This lower half of a quadcopter's floating hull, 2,000 a year, is glued to an upper half and stands on four 10 mm pads at radius 38. From the centre at the seam, x to the nose, the outline stands 57 mm out between four diagonal arms, whose half widths are 21.2 mm at 70, 15.3 at 104, 20.1 at 130, 24.6 at 152 and 18.3 at 171, ending at 180; the upper half's 1 mm skirt surrounds a rebate 4.2 mm high, leaning in 3 degrees. Inside go a 72 mm round board, notched 3 x 1.6 mm at x 36, underside 27 mm down, on M3 screws at x ±12.5, y ±20.5, with parts 5.5 mm below it, and a 78 x 34 x 28 mm battery along x, centred at -3, underside 18.9 mm down, with 2 mm end pads; bad landings put 80 N under motors at 155.

The shell must float, carry the board and stop the battery from sliding. I mould it in ABS, which glues well and brings posts and ribs in the same shot.

The wall is 1.5 mm, and 2.4 mm at the seam to make room for the lap. A 4 mm lip fits inside the skirt with 0.2 mm for glue. The belly is 36 mm deep, which leaves 2 mm under the parts below the board, and rises to 18 mm deep under the motors.

Four posts, 7.4 mm across at the top, have 6.5 mm deep holes for 5 mm heat-set inserts. At each end of the battery a stop rib reaches 6.5 mm up the pack, and two cheeks reach 10 mm up its sides with 0.4 mm of play. The cheeks' ends also centre the board, and a small rib enters the board's notch to set its angle. All ribs and posts taper for a straight pull.

The part in CadQuery (millimetres):

```python
"""Lower shell. Here the nose points along +y; BAY turns places given with x to the nose into this frame."""

import math
import cadquery as cq

MOTOR_R = 155  # hull centre to each rotor axis
ARMS = (45, 135, 225, 315)  # front right, front left, rear left, rear right
WAIST = 57  # centre to the hollow between two arms
TIP = 180  # centre to the end of an arm
ARM_EDGE = [(70, 21.2), (104, 15.3), (130, 20.1), (152, 24.6), (171, 18.3)]  # along the arm, half width
LOWER_SHOULDER = (12, 11.5, 11, 12, 13, 13, 13)  # width of the rounded edge at the waist, each of those places and the tip
SHOULDER_CURVE = [(0, 0), (0.02, 0.45), (0.06, 0.9), (0.55, 0.97), (1, 1)]  # in and up, as parts of the shoulder's width and height
BELLY = 36
BELLY_FLAT = 45
BELLY_RADIUS = 150
BELLY_KNEE = 93
POD = 18  # depth under the motors
WALL = 1.5
RIM = 2.4  # wall at the seam
SKIRT = 1  # the upper shell's share of the lap
LAP = 4  # height of the lower shell's lip
GLUE_GAP = 0.2  # takes up a tenth of a per cent of difference in the two shells' shrinkage
RIB = 0.9  # at its edge
RIB_DRAFT = 0.5
DRAFT = 1
POD_RIB_Z = -9
FOOT_D = 10
FOOT_R = 38
FOOT_SINK = 0.3
INSERT_D, INSERT_L, INSERT_FLOOR = 4, 5, 1.5  # the hole that a heat-set insert M3 takes, and the room under it
BOSS_D = 7.4
BOARD_T = 1.6
POWER_D, POWER_Z, POWER_PLAY = 72, -27, 0.3  # the round power board drops through the hatch flat
POWER_NOTCH = (3, 1.6)  # depth and width; a rib in it clocks the board
POSTS = (25, 41)
STANDOFF_H = 3
TRAY_T = 2
TRAY_Z = POWER_Z + BOARD_T + STANDOFF_H
PACK = (78, 34, 28)
PACK_X = -3
PAD_T = 1.5
PACK_Z = TRAY_Z + TRAY_T + PAD_T
PACK_PLAY, STOP_H, CHEEK_H = 0.4, 6.5, 10  # the cradle round each end of the pack, and how far up the pack it reaches
STOP_PAD_T = 2


def tan(degrees):
    return math.tan(math.radians(degrees))


def peg(d, z_end, z_root, draft=DRAFT):
    """A drafted boss or core pin, d across at its free end."""
    root = d / 2 + abs(z_root - z_end) * tan(draft)
    return (
        cq.Workplane("XZ")
        .polyline([(0, z_end), (d / 2, z_end), (root, z_root), (0, z_root)])
        .close()
        .revolve(360, (0, 0), (0, 1))
    )


def rib(length, z_edge, z_root):
    """A drafted rib that runs along y."""
    root = RIB / 2 + abs(z_root - z_edge) * tan(RIB_DRAFT)
    return (
        cq.Workplane("XZ")
        .polyline([(-RIB / 2, z_edge), (RIB / 2, z_edge), (root, z_root), (-root, z_root)])
        .close()
        .extrude(length / 2, both=True)
    )


def on_arms(body, radius):
    """A body moved out along x, on all four arms."""
    places = cq.Workplane("XY").polarArray(radius, ARMS[0], 360, len(ARMS))
    return places.eachpoint(lambda place: body.val().moved(place))


def on_posts(body):
    """A body at each corner of the power board's rectangle of posts."""
    places = cq.Workplane("XY").rarray(POSTS[1], POSTS[0], 2, 2)
    return places.eachpoint(lambda place: body.val().moved(place))


def swell():
    """Belly: angle at the knee, hollow radius, and where it runs out."""
    angle = math.asin((BELLY_KNEE - BELLY_FLAT) / BELLY_RADIUS)
    hollow = (BELLY - POD) / (1 - math.cos(angle)) - BELLY_RADIUS
    return angle, hollow, BELLY_KNEE + hollow * math.sin(angle)


def height(r, wall=0):
    """How far the belly stands off the seam at radius r."""
    angle, hollow, foot = swell()
    if r <= BELLY_FLAT + (BELLY_RADIUS - wall) * math.sin(angle):
        return BELLY - BELLY_RADIUS + math.sqrt((BELLY_RADIUS - wall) ** 2 - max(r - BELLY_FLAT, 0) ** 2)
    return POD + hollow - math.sqrt((hollow + wall) ** 2 - max(foot - r, 0) ** 2)


def spun(v, degrees):
    """A vector turned about z."""
    c, s = math.cos(math.radians(degrees)), math.sin(math.radians(degrees))
    return cq.Vector(v.x * c - v.y * s, v.x * s + v.y * c)


def part_way(edge, x):
    """The part of the edge's length at which it reaches x."""
    low, high = 0.0, 1.0
    for _ in range(40):
        middle = (low + high) / 2
        if edge.positionAt(middle).x < x:
            low = middle
        else:
            high = middle
    return (low + high) / 2


def stations(count=18):
    """All round the hull: a point of the outline, the way inward, and the width of the shoulder."""
    waist = WAIST / math.sqrt(2)
    points = [cq.Vector(x, y) for x, y in ((waist, waist), *ARM_EDGE, (TIP, 0))]
    edge = cq.Edge.makeSpline(points, tangents=[cq.Vector(1, -1).normalized(), cq.Vector(0, -1)], scale=False)
    marks = [0.0, *(part_way(edge, x) for x, _ in ARM_EDGE), 1.0]
    widths = cq.Edge.makeSpline(
        [cq.Vector(m, w) for m, w in zip(marks, LOWER_SHOULDER)],
        tangents=[cq.Vector(1, 0), cq.Vector(1, 0)],
        parameters=marks,
        scale=False,
    )
    half = [
        (
            edge.positionAt(k / count),
            spun(edge.tangentAt(k / count), -90),
            widths.positionAt(k / count, mode="parameter").y,
        )
        for k in range(count + 1)
    ]
    flip = lambda v: cq.Vector(v.x, -v.y)
    arm = [(flip(p), flip(n), w) for p, n, w in half[:-1]] + half[:0:-1]
    return [(spun(p, a), spun(n, a), w) for a in ARMS for p, n, w in arm]


OUTLINE = stations()


def loop(points):
    """A smooth closed line through the points, with one edge for each arm."""
    count = len(points)
    each = count // len(ARMS)

    def way(k):
        near = points[(k + 1) % count] - points[k - 1]
        far = points[(k + 2) % count] - points[k - 2]
        return (near * 8 - far) * (1 / 12)

    return cq.Wire.assembleEdges(
        [
            cq.Edge.makeSpline(
                (points + points)[k : k + each + 1],
                tangents=[way(k), way((k + each) % count)],
                parameters=[float(i) for i in range(each + 1)],
                scale=False,
            )
            for k in range(0, count, each)
        ]
    )


def skin(wall=0):
    """The lower half of the hull as one solid; with wall, the room inside it, which runs past the seam."""
    rim, past, over = (RIM, LAP + 0.3, 0.3) if wall else (0, 0, 0.2)
    curve = cq.Edge.makeBezier([cq.Vector(x, y) for x, y in SHOULDER_CURVE])
    steps = [
        curve.positionAt(0) - curve.tangentAt(0) * over,
        *(curve.positionAt(k / 8) for k in range(9)),
        curve.positionAt(1) + curve.tangentAt(1) * 0.2,
    ]
    rings = []
    for step in steps:
        plan = [p + n * (rim + (width - rim) * step.x) for p, n, width in OUTLINE]
        rings.append(loop([cq.Vector(p.x, p.y, -step.y * height(p.Length, wall)) for p in plan]))
    shoulder = cq.Compound.makeCompound(cq.Solid.makeLoft(rings).Faces()[: len(ARMS)])  # one face for each arm, without the ends

    angle, _, foot = swell()
    at = lambda r: (r, -height(r, wall))
    knee, beyond = BELLY_FLAT + (BELLY_RADIUS - wall) * math.sin(angle), TIP + 10
    disc = (
        cq.Workplane("XZ")
        .moveTo(*at(BELLY_FLAT))
        .threePointArc(at((BELLY_FLAT + knee) / 2), at(knee))
        .threePointArc(at((knee + foot) / 2), at(foot))
        .lineTo(*at(beyond))
        .lineTo(beyond, past)
        .lineTo(0, past)
        .lineTo(0, at(BELLY_FLAT)[1])
        .close()
        .revolve(360, (0, 0), (0, 1))
        .rotate((0, 0, 0), (0, 0, 1), 10)
    )
    pieces = disc.val().split(shoulder).Solids()
    return cq.Workplane(obj=min(pieces, key=lambda s: s.BoundingBox().xlen))


def lap(inset, high):
    """The plate that forms the lip."""
    return cq.Solid.makeLoft(
        [loop([p + n * (inset + z * tan(3)) + cq.Vector(0, 0, z) for p, n, _ in OUTLINE]) for z in (0, high)],
        True,
    )


BAY = 90


def lower_outside():
    """The lower skin with the seats of the landing pads."""
    return skin().cut(on_arms(peg(FOOT_D + 0.4, FOOT_SINK - BELLY, -1 - BELLY, 10), FOOT_R))


STOP_X = PACK[0] / 2 + PACK_PLAY + STOP_PAD_T  # the pack's middle to the face of each stop


def cradle(stop):
    """Ribs round one end of the pack, tied to the hull's wall: a stop at that x, its stay, and two cheeks whose ends centre the power board."""
    cheek = PACK[1] / 2 + PACK_PLAY + RIB / 2
    start = math.sqrt((POWER_D / 2 + POWER_PLAY) ** 2 - (cheek - RIB / 2) ** 2)
    side = stay(start, WAIST + 2, PACK_Z + CHEEK_H)
    return (
        rib(2 * cheek, PACK_Z + STOP_H, -BELLY)
        .translate((stop + RIB / 2, 0, 0))
        .union(stay(stop + RIB / 2, WAIST, PACK_Z + STOP_H))
        .union(side.translate((0, cheek, 0)))
        .union(side.translate((0, -cheek, 0)))
    )


def stay(start, end, top):
    """A rib of the lower shell that runs along x, with draft on its free end too."""
    profile = (
        cq.Workplane("XZ")
        .polyline([(start, -BELLY), (end, -BELLY), (end, top), (start + (top + BELLY) * tan(DRAFT), top)])
        .close()
        .extrude(RIB, both=True)
    )
    return (
        rib(end - start, top, -BELLY)
        .rotate((0, 0, 0), (0, 0, 1), 90)
        .translate(((start + end) / 2, 0, 0))
        .intersect(profile)
    )


def lower_room():
    """The room in the lower shell, round its posts, the battery's cradles, the power board's key and the ribs."""
    room = skin(WALL)
    for end in (1, -1):
        room = room.cut(cradle(STOP_X + end * PACK_X).rotate((0, 0, 0), (0, 0, 1), BAY + 90 - 90 * end))
    key = stay(POWER_D / 2 - POWER_NOTCH[0] + POWER_PLAY, STOP_X + PACK_X + RIB / 2, POWER_Z + BOARD_T)
    return (
        room.cut(key.rotate((0, 0, 0), (0, 0, 1), BAY))
        .cut(on_arms(rib(WAIST, POD_RIB_Z, -BELLY), MOTOR_R))
        .cut(on_posts(peg(BOSS_D, POWER_Z, -BELLY)))
        .union(on_posts(peg(INSERT_D - 0.12, POWER_Z - INSERT_L - INSERT_FLOOR, POWER_Z, RIB_DRAFT)))
    )


shell = lower_outside().union(cq.Workplane(obj=lap(SKIRT + GLUE_GAP, LAP))).cut(lower_room())

result = shell
```
